- Hangs a tilting camera under a toy drone; users take it off without tools.
- Origin: tilt axis at the camera's middle; x rearward, y up, z along the axis; mm.
- Belly pad: underside y 22.2, with a sprue mark 3 across and 0.3 proud at x 19.5.
- Ledges inside the pad: tops at y 24.8, rear edges at x 8.5 and 26.6. Behind each is a window 4.8 long, 7.1 wide at the front and 10.1 at the rear. A third window, 10.1 wide, spans x 38 to 40. The front window is centred at z 1.5, the others at z 0.
- The pad's underside and the ledges' tops lean 0.6° along z, to match the bracket's draft. Their heights above hold at z 5; at z -5 the pad is 0.1 lower and the ledges are 0.1 higher.
- Side support: 5.3 square socket at x 25.5, y 0, mouth z -27.9, floor z -32.8, with a 2 mm hole through its 1.2 floor for a 1.7 x 5 thread-forming screw.
- Camera: its round back sweeps a 20.5 radius about the axis.
- Load: a 10 N push, up to 48 from the socket's mouth.
- 100,000 a year.

The foot goes up through the windows and slides 2.6 mm forward, so two rigid toes hook over the ledges. They are 7 and 10 mm wide, like their windows, and the camera can't go on backwards. They are 0.04 mm tight on the ledges, which takes out the rocking. A barb 0.8 mm high then springs into the third window, and a tab behind it frees it.

I mould it in ABS along the cross arm, so toes, barb and tab need no slide. The arm's core draws out through the post's pocket, and its draft makes it 3.7 mm wide where it meets the pocket's floor. A pocket 3.6 mm wide there would catch it by 0.05 mm a side, so the pocket is 3.8 mm wide at its floor and reaches 1.9 mm below the arm's middle. That clears the core by 0.05 mm a side and leaves the post 1.1 mm walls.

The arm is 5.2 mm square with 1 mm walls. The worst push gives 10 x 48 = 480 N mm at the socket's mouth. With a section modulus of about 20 mm³ that is 24 MPa in bending if the push is square to the arm's sides. A slanting push bends the arm across its corners, where the modulus is only 20 / 1.41 = 14 mm³, and gives 34 MPa, against a yield of about 40. A push on the camera's front also twists the arm, so it needs a test.

The post stands 22.4 mm behind the axis, outside the camera's sweep, and a cored gusset joins it to the foot. A relief clears the sprue mark.

CAD program (build123d, mm):

```python
"""Camera bracket. A square cross arm, a post, and a foot that slides forward onto the belly's ledges until its barb clicks in; the tab frees it."""

import math
from build123d import *

RIB = 1
DRAFT = 0.6
SCREW_L = 5
PILOT_D = 1.3
TILT_Y, TILT_Z = -23, -52  # tilt axis, measured rearward from the drone's centre and up from the seam of its shells, as are MOUNT_Z, TOES, CLIP_Y and GATE_Y; the part itself is drawn from the axis
BARREL_END_X = -34
ARM_REACH = 25.5
CROSS_ARM = 5.2
MOUNT_Z = -29.8
POST_W, BRACKET_W = 6.2, 10
TOES = [(-14.5, 7), (3.6, BRACKET_W)]  # rear edge of each ledge, and the toe's width; unlike, so the camera faces forward only
TOE_L = 2.2
TOE_T = 1.8
TOE_NECK = 2
TOE_TIGHT = 0.04
LEDGE_H = 2.6
CLIP_Y, CLIP_L, CLIP_T, CLIP_BITE, CLIP_TAB = 17, 2, 1.2, 0.8, (3.5, 6)  # the barb that keeps the toes home; reach and drop of its tab
GATE_Y, GATE_RELIEF = -3.5, (8, 0.8)  # the lower shell's sprue, and the bracket's relief over it


def slope(angle):
    return math.tan(math.radians(angle))


def peg(d, root, tip, taper=DRAFT, mode=Mode.ADD):
    """A round boss or core pin along z: d across at its tip, wider by the draft toward its root."""
    ends = (d / 2 + abs(tip - root) * slope(taper), d / 2)
    with Locations((0, 0, (root + tip) / 2)):
        if taper:
            Cone(*(ends if tip > root else ends[::-1]), abs(tip - root), mode=mode)
        else:
            Cylinder(d / 2, abs(tip - root), mode=mode)


def rib(length, width, root, tip, corner=0.0, taper=DRAFT, mode=Mode.ADD):
    """A rib, pad or pocket along z: length by width at its tip, wider by the draft toward its root."""
    with BuildPart() as body:
        with BuildSketch():
            if corner >= width / 2:
                SlotOverall(length, width)
            elif corner:
                RectangleRounded(length, width, corner)
            else:
                Rectangle(length, width)
        extrude(amount=-abs(tip - root))
        if taper:
            draft(body.faces().sort_by(Axis.Z)[1:-1], Plane.XY, taper)
    add(Plane((0, 0, tip), (1, 0, 0), (0, 0, tip - root)).location * body.part, mode=mode)


BARREL_FLOOR = BARREL_END_X + 1.2

top, end, face = MOUNT_Z - TILT_Z, BARREL_FLOOR, BRACKET_W / 2
fore, aft, nose, clip = ARM_REACH - POST_W / 2, ARM_REACH + POST_W / 2, TOES[0][0] - TILT_Y - TOE_L, CLIP_Y - TILT_Y
knee, jaw, (reach, drop) = top - 9, top + LEDGE_H - TOE_TIGHT, CLIP_TAB
outline = [(fore, -POST_W / 2), (aft, -POST_W / 2), (aft, top - CLIP_T - 0.6), (aft + 0.6, top - CLIP_T), (clip - 0.6, top - CLIP_T), (clip + reach - CLIP_T, top - drop - 0.6), (clip + reach, top - drop),
           (clip, top), (clip, top + CLIP_BITE), (clip - 0.7, top + CLIP_BITE), (clip - CLIP_L, top), (nose + 0.3, top), (nose, top - 0.3), (nose, top - 1.4), (nose + 3, top - 1.8), (fore, knee)]
with BuildPart() as bracket:
    with BuildSketch(Plane((0, 0, face), (-1, 0, 0), (0, 0, -1))):
        Polygon(*[(-x, y) for x, y in outline[::-1]], align=None)
    extrude(amount=BRACKET_W, taper=DRAFT)
    with Locations((GATE_Y - TILT_Y, top)):
        rib(GATE_RELIEF[0], 2 * GATE_RELIEF[1], -face - 1, face, mode=Mode.SUBTRACT)
    for y, width in TOES:  # rigid, and a little tight on their ledges, so the camera cannot rock
        neck = y - TILT_Y
        with BuildSketch(Plane.XY.offset(face)):
            Polygon((neck, top - 0.5), (neck + TOE_NECK, top - 0.5), (neck + TOE_NECK, jaw + TOE_T), (neck - TOE_L + 0.5, jaw + TOE_T), (neck - TOE_L, jaw + TOE_T - 0.5), (neck - TOE_L, jaw + 0.4), (neck - TOE_L + 0.8, jaw), (neck, jaw), align=None)
        extrude(amount=-width, taper=DRAFT)
    with BuildSketch(Plane((0, 0, RIB - face))):  # cores out the gusset
        Polygon((nose + 7, top - 2.7), (fore - 0.3, knee + 1.6), (fore - 0.3, top - 2.7), align=None)
    extrude(amount=BRACKET_W, taper=-DRAFT, mode=Mode.SUBTRACT)
    with Locations((ARM_REACH, 0)):
        rib(CROSS_ARM, CROSS_ARM, -face, end)
        with Locations((0, (top - 0.8 - POST_W / 2) / 2)):
            rib(POST_W - 2 * RIB - 0.4, top - 0.8 + POST_W / 2 - 2 * RIB - 0.4, face, RIB - face, mode=Mode.SUBTRACT)  # the arm's core, 3.7 wide at this floor, draws out through it
        rib(CROSS_ARM - 2 * RIB, CROSS_ARM - 2 * RIB, RIB - face, end + SCREW_L, mode=Mode.SUBTRACT)
        peg(PILOT_D, end, end + SCREW_L, 0, Mode.SUBTRACT)

result = bracket.part
```
